At each end of a gripper a rubber wiper has to be clamped round a sliding jaw by a part that can be taken off for service. Centred on the jaw (15.9 wide, 18.95 high, 0.8 mm bevelled corners), the housing has a recess 31.2 wide, 27.5 high and 2.6 deep with 2.5 mm corners, and four M2.5 threads at ±12.6 across and ±6.35 up; the screws' button heads are 1.4 mm high and must not stand out of the recess. The wiper's flange, 20.5 x 23.55 mm, rises 0.3 mm above the recess floor and must be pressed flat, while its lip, up to 1.05 mm off the jaw, stays free. Coolant mist reaches it; 1,200 a year.

A 1.4 mm screw head in a 2.6 mm recess leaves 1.2 mm, and that is the sheet I choose. It is stainless 304 because coolant reaches it.

The part is flat, so a laser cuts outline, window and holes in one go without any tool, and tumbling takes off the burrs. The outline is 0.3 mm smaller than the recess on every side. The window stands 1.35 mm off the jaw, which clears the lip by 0.3 mm yet still covers the flange all round.

The holes are 2.9 mm for M2.5 screws. That play, 0.2 mm to each side, takes up small errors of place between holes and threads. Nothing centres the plate on the jaw, but even pushed 0.2 mm to one side it stays 0.1 mm clear of the lip.

CAD program (FreeCAD, mm):

```python
"""End plate."""

import FreeCAD as App
import Part
from FreeCAD import Vector
from math import sqrt

INCH = 25.4
CHANNEL_W, CHANNEL_H = 16, 0.75 * INCH
PLAY = 0.1  # of the jaw in its channel, as cut; the coats take up about half of it
JAW_W, JAW_H = CHANNEL_W - PLAY, CHANNEL_H - PLAY
JAW_CORNER = 0.8
RECESS_W = 31.2
RECESS_H = 27.5
RECESS_R = 2.5
END_PLATE_T, END_PLATE_PLAY, WINDOW_GAP, END_PLATE_HOLE = 1.2, 0.3, 1.35, 2.9
END_SCREWS = [(u * 12.6, v * 6.35) for u in (-1, 1) for v in (-1, 1)]


def octagon(w, h, corner):
    """A rectangle with its corners cut at 45 degrees, counter-clockwise."""
    x, y = w / 2, h / 2
    return [(x, corner - y), (x, y - corner), (x - corner, y), (corner - x, y), (-x, y - corner), (-x, corner - y), (corner - x, -y), (x - corner, -y)]


def jaw_section(gap=0):
    """The section of a jaw's head, or an outline that far outside it."""
    return octagon(JAW_W + 2 * gap, JAW_H + 2 * gap, JAW_CORNER + gap * (2 - sqrt(2)))


def make_end_plate():
    """Holds a wiper in its gland"""
    w, h = RECESS_W - 2 * END_PLATE_PLAY, RECESS_H - 2 * END_PLATE_PLAY
    plate = Part.makeBox(w, h, END_PLATE_T, Vector(-w / 2, -h / 2, 0))
    corners = [e for e in plate.Edges if e.BoundBox.ZLength > END_PLATE_T / 2]
    plate = plate.makeFillet(RECESS_R - END_PLATE_PLAY, corners)

    points = [Vector(x, y, 0) for x, y in jaw_section(WINDOW_GAP)]
    window = Part.Face(Part.makePolygon(points + points[:1])).extrude(Vector(0, 0, END_PLATE_T))
    holes = [Part.makeCylinder(END_PLATE_HOLE / 2, END_PLATE_T, Vector(x, y, 0)) for x, y in END_SCREWS]
    return plate.cut([window] + holes)


result = make_end_plate()
Part.show(result)
```
